- Housing behind a touch switch that restaurant guests press to send a robot away.
- Datum: the switch's centre.
- The bought switch has a face 86 × 86 mm. Behind it are a 44 × 40 mm body, 9 mm deep, and two round posts, 10 mm across and 14.5 mm long, at ±30.15 mm on the level centreline. The posts have M4 threads in their ends.
- The box stands on the outside of an upright aluminium wall, 2.66 mm thick. M4 × 12 screws come through that wall.
- The switch's lead comes through the wall 31 mm below centre, in a grommet for a 14 mm hole.
- Guests see it from close by and touch it; drinks may splash it.
- Each robot has two, so 600 a year.

The box is in plain view and must match the switch's square face, so I mill it from 6061-T6. A folded box would show open corners at this size.

The outside is 86 × 86 mm, flush with the face, with 2 mm corners. The depth follows from the posts: a 14.5 mm pocket over a 2.5 mm floor lets them stand on the floor while the face closes the rim, 17 mm up. Each screw then passes wall and floor and still has 12 − 2.66 − 2.5 = 6.8 mm of thread in its post. Two screws clamp wall, box and switch together, and none shows from outside.

The side walls are 2.5 mm. The pocket's corners have a 5 mm radius, so a cutter of up to 10 mm clears them at full depth. The floor has two 4.5 mm holes and the 14 mm hole for the grommet.

The joint between face and rim is not sealed, so a splashed drink can run in. Without a drain it would stand on the lower wall until it reached the lead's hole, 2.5 mm up. A 5 mm hole through the middle of the lower wall lets it drip out underneath.

The part in FreeCAD (millimetres):

```python
"""Button box, drawn lying on its back.

The origin is behind the switch's centre, on the face that meets the wall; on the robot y points up and z out toward the guest.
"""

import FreeCAD as App
import Part
from FreeCAD import Vector

LEAD_D = 14
DRAIN_D = 5
BUTTON = 86
BUTTON_Z = 877
BUTTON_PITCH = 60.3
BOX_H = 17
BOX_WALL = 2.5
BOX_R = (2, 5)
LEAD_Z = 846
CLEAR = {2: 2.4, 2.5: 2.9, 3: 3.4, 4: 4.5, 5: 5.5, 6: 6.6, 8: 9}
UP = Vector(0, 0, 1)


def rounded_box(size, radius, z, height):
    """A square block centred on the z axis, with its upright edges rounded."""
    box = Part.makeBox(size, size, height, Vector(-size / 2, -size / 2, z))
    upright = [e for e in box.Edges if e.BoundBox.ZLength > height / 2]
    return box.makeFillet(radius, upright)


def drill(point, d, depth, way=UP):
    """The cutter for a hole that starts at a point and goes in against way."""
    return Part.makeCylinder(d / 2, depth, point, -way)


BOX_SCREWS, BOX_LEAD = [(k * BUTTON_PITCH / 2, 0) for k in (-1, 1)], (0, LEAD_Z - BUTTON_Z)

part = rounded_box(BUTTON, BOX_R[0], 0, BOX_H)
part = part.cut(rounded_box(BUTTON - 2 * BOX_WALL, BOX_R[1], BOX_WALL, BOX_H - BOX_WALL))

holes = [drill(Vector(x, y, BOX_WALL), CLEAR[4], BOX_WALL) for x, y in BOX_SCREWS]
holes.append(drill(Vector(*BOX_LEAD, BOX_WALL), LEAD_D, BOX_WALL))
holes.append(drill(Vector(0, -BUTTON / 2, BOX_H / 2), DRAIN_D, BOX_WALL, Vector(0, -1, 0)))  # lets splashed drinks out through the lower wall
part = part.cut(holes)

result = part.removeSplitter()
Part.show(result)
```
